A forklift tilts its forks with two small hydraulic cylinders, and each end of each cylinder is held by a 16 mm pin between two lugs, which makes 1,600 lugs a year. The surface that a lug stands on is 32 mm from the pin's axis, in some places in line with the cylinder and in others square to it; each lug takes up to 8.2 kN along the cylinder while the pin turns a few degrees, and nobody will grease it. At the end of the stroke the cylinder's body comes within 19.5 mm of the pin's axis, on the side away from the foot.

The hard case is the lug that stands square to the cylinder, since it bends: 8.2 kN x 32 mm = 262 N m at its foot. A 10 mm plate, 40 mm wide, sees 98 MPa there, so S355 is ample and welds without fuss. One shape serves all eight places.

It is cut from plate, then drilled and reamed to 18 mm for a pressed-in bush with a PTFE lining, which runs dry. On 16 x 10 mm the bush carries 51 MPa, well under the 140 that this type bears.

The eye would naturally be a full round of 20 mm radius, but the cylinder's body comes to 19.5 mm and would strike it. I cut the nose flat at 17 mm from the axis. That leaves 2.5 mm of air and still 8 mm of steel beyond the bore.

CAD program (CadQuery, mm):

```python
"""Tilt lug."""

import cadquery as cq

ANCHOR_Z = (290, 310)
TILT_Z = 258
TILT_SEAT = 18
TILT_NOSE = 17  # a tilt lug's reach past its pin


def lug_plate(r, base, bore, thickness):
    """An eye about the origin, its foot at x = base."""
    return (
        cq.Workplane("XY")
        .moveTo(0, -r)
        .lineTo(base, -r)
        .lineTo(base, r)
        .lineTo(0, r)
        .threePointArc((-r, 0), (0, -r))
        .close()
        .moveTo(0, 0)
        .circle(bore / 2)
        .extrude(thickness / 2, both=True)
    )


nose = cq.Workplane("YZ", origin=(-TILT_NOSE, 0, 0)).rect(50, 50).extrude(-20)

result = lug_plate(20, ANCHOR_Z[0] - TILT_Z, TILT_SEAT, 10).cut(nose)
```
